We need 100,000 lids a year for the deck opening of a small indoor robot vacuum, through which the owner lifts the dust box; one finger in a pocket behind the rear edge must open it. From the deck's top at the robot's centre, x forward, the opening has a straight front edge at x 19.75, a rear arc of R97.75 about the centre and side arcs of R61.75 about (−30.5, ±19.1), which meet the front edge in corners of R8.25, with a ledge 1.8 mm down; at y ±32 there is room 12.8 wide and 3 high running 4 mm under the deck's front edge, and behind slots in the ledge, 14 × 3.6, centred at (−55.8, ±73.4), stand ribs 13 wide, in line with the opening's edge at their top, whose lower edges lie 17 mm down and, by a draft of 0.6 degrees, 0.16 mm further out. The box's flat top (x 14 to −88, y ±66, corners R20 in front and R45 behind) lies 2.6 mm below the deck and must be kept there against 3.3 N from its seals, plus 1.1 N when the robot is turned over.

The lid has to lie flush, hold about 4.4 N and still open with a finger. I mould it in ABS, which is stiff and gives snap legs enough spring. The plate is 1.8 mm thick, to fill the step, with a gap of about 0.5 mm round it.

Two tongues, 12 wide, slip under the deck in front. Behind, two legs 10 wide reach 18 mm below the plate and catch 0.7 mm under the ribs. A leg about 1.3 thick and 15 long pushes back with 2.4 N at that bend. On its 60 degree ramp, with a friction of 0.15, that becomes 6 N, so the pair holds about 12 N. Dry ABS can rub harder: at a friction of 0.3 the pair holds 20 N, so the pull is to be tested.

A rib 0.8 mm high follows the edge of the dust box and keeps it on its seals. Tongues and barbs lie outside the plate's outline, so the mould opens straight.

The model, in FreeCAD:

```python
"""Lid, in its place in the robot: x forward, z up from the floor, so that the deck's top lies at z 60."""

import math
import FreeCAD as App
import Part
from FreeCAD import Vector

HEIGHT = 60
WALL = 1.8
DRAFT, RIB_DRAFT, SHUT_OFF = 1, 0.6, 2.5
UNDER_DECK = HEIGHT - WALL
LID_FRONT, LID_REAR_R, LID_SIDE_R, LID_SIDE_AT, LID_CORNER, SEAM = 19.5, 97.5, 61.5, 148, 8, 0.25
LID_SIDE_OFF = LID_REAR_R - LID_SIDE_R
TONGUE_Y, TONGUE_W, TONGUE_REACH = 32, 12, 3.5
DETENT_AT, DETENT_W, DETENT_Z, DETENT_BITE, DETENT_RAMP = 115, 10, 43, 0.7, 60  # the pair holds about 12 N
BOX_FRONT = 14
BOX_REAR = -88
BOX_HALF = 66
BOX_FRONT_R = 20
BOX_REAR_R = 45
BOX_TOP = 56
BOX_COVER_T = 1.4


def polar(r, angle, about=(0, 0)):
    return (about[0] + r * math.cos(math.radians(angle)), about[1] + r * math.sin(math.radians(angle)))


def lean(height, angle=DRAFT):
    return abs(height) * math.tan(math.radians(angle))


SIDES = (1, -1)
DETENTS = [App.Placement(Vector(*polar(LID_SIDE_R, s * DETENT_AT, polar(LID_SIDE_OFF, s * LID_SIDE_AT)), 0),
                         App.Rotation(Vector(0, 0, 1), s * DETENT_AT)) for s in SIDES]


def outline(arcs, z):
    """A closed wire of counterclockwise arcs (centre, radius, start, end), with lines where they stand apart."""
    edges = []
    for before, arc in zip(arcs[-1:] + arcs[:-1], arcs):
        centre, r, start, end = arc
        p = Vector(*polar(before[1], before[3], before[0]), z)
        q = Vector(*polar(r, start, centre), z)
        if p.distanceToPoint(q) > 0.001:
            edges.append(Part.makeLine(p, q))
        edges.append(Part.makeCircle(r, Vector(*centre, z), Vector(0, 0, 1), start, end))
    return Part.Wire(edges)


def lid_outline(grow, z):
    side = polar(LID_SIDE_OFF, LID_SIDE_AT)
    corner_x = LID_FRONT - LID_CORNER
    turn = math.degrees(math.acos((corner_x - side[0]) / (LID_SIDE_R - LID_CORNER)))
    corner = polar(LID_SIDE_R - LID_CORNER, turn, side)
    return outline([
        (corner, LID_CORNER + grow, 0, turn),
        (side, LID_SIDE_R + grow, turn, LID_SIDE_AT),
        ((0, 0), LID_REAR_R + grow, LID_SIDE_AT, 360 - LID_SIDE_AT),
        ((side[0], -side[1]), LID_SIDE_R + grow, 360 - LID_SIDE_AT, 360 - turn),
        ((corner[0], -corner[1]), LID_CORNER + grow, 360 - turn, 360),
    ], z)


def box_outline(grow, z):
    front, rear = BOX_FRONT - BOX_FRONT_R, BOX_REAR + BOX_REAR_R
    front_y, rear_y = BOX_HALF - BOX_FRONT_R, BOX_HALF - BOX_REAR_R
    return outline([
        ((front, front_y), BOX_FRONT_R + grow, 0, 90),
        ((rear, rear_y), BOX_REAR_R + grow, 90, 180),
        ((rear, -rear_y), BOX_REAR_R + grow, 180, 270),
        ((front, -front_y), BOX_FRONT_R + grow, 270, 360),
    ], z)


def hook(corners, width, angle=DRAFT):
    """A snap arm of the profile (u, z), hanging from its top, with draft on its sides."""
    heights = [c[1] for c in corners]
    profile = Part.makePolygon([Vector(u, -width, v) for u, v in corners + corners[:1]])
    arm = Part.Face(profile).extrude(Vector(0, 2 * width, 0))
    root, tip = max(heights) + 0.1, min(heights) - 0.1
    wide = width / 2
    narrow = wide - lean(root - tip, angle)
    section = [(-wide, root), (-narrow, tip), (narrow, tip), (wide, root), (-wide, root)]
    sides = Part.Face(Part.makePolygon([Vector(-100, y, v) for y, v in section])).extrude(Vector(200, 0, 0))
    return arm.common(sides)


edge, foot, tab = -SEAM - 0.05, SEAM - 0.05, SEAM + lean(UNDER_DECK - DETENT_Z, RIB_DRAFT)
barb, ramp = tab + DETENT_BITE, lambda u: DETENT_Z - (u - tab) / math.tan(math.radians(DETENT_RAMP))

lid = Part.makeLoft([lid_outline(-SEAM, UNDER_DECK), lid_outline(-SEAM - lean(WALL), HEIGHT)], True, True)
lid = lid.makeFillet(0.5, [e for e in lid.Edges if e.CenterOfMass.z > HEIGHT - 0.01])

# tongues, detents, and a rib close to both that holds the dust box down on its gaskets
x, z = LID_FRONT, UNDER_DECK
tongue = hook([(x - 2.3, z + 0.3), (x - 2.2, z - 1.5), (x + TONGUE_REACH, z - 1.5), (x + TONGUE_REACH, z - 0.5), (x + TONGUE_REACH - 1, z - 0.15),
               (x - 0.3, z - 0.15), (x - 0.6, z + 0.3)], TONGUE_W)
tongues = [tongue.translated(Vector(0, s * TONGUE_Y, 0)) for s in SIDES]
detent = hook([(edge - 1.5, z + 0.3), (foot - 1.2, DETENT_Z - 2.9), (foot - 0.1, DETENT_Z - 2.9), (barb, ramp(barb) - 0.4), (barb, ramp(barb)),
               (foot, ramp(foot)), (edge, z + 0.3)], DETENT_W, SHUT_OFF)
detents = [detent.transformed(place.toMatrix()) for place in DETENTS]
rib_z = BOX_TOP + BOX_COVER_T
rib_up = Vector(0, 0, z + 0.3 - rib_z)
rib = Part.Face(box_outline(-0.8, rib_z)).extrude(rib_up).cut(Part.Face(box_outline(-1.8, rib_z)).extrude(rib_up))

result = lid.multiFuse(tongues + detents + [rib]).removeSplitter()
Part.show(result)
```
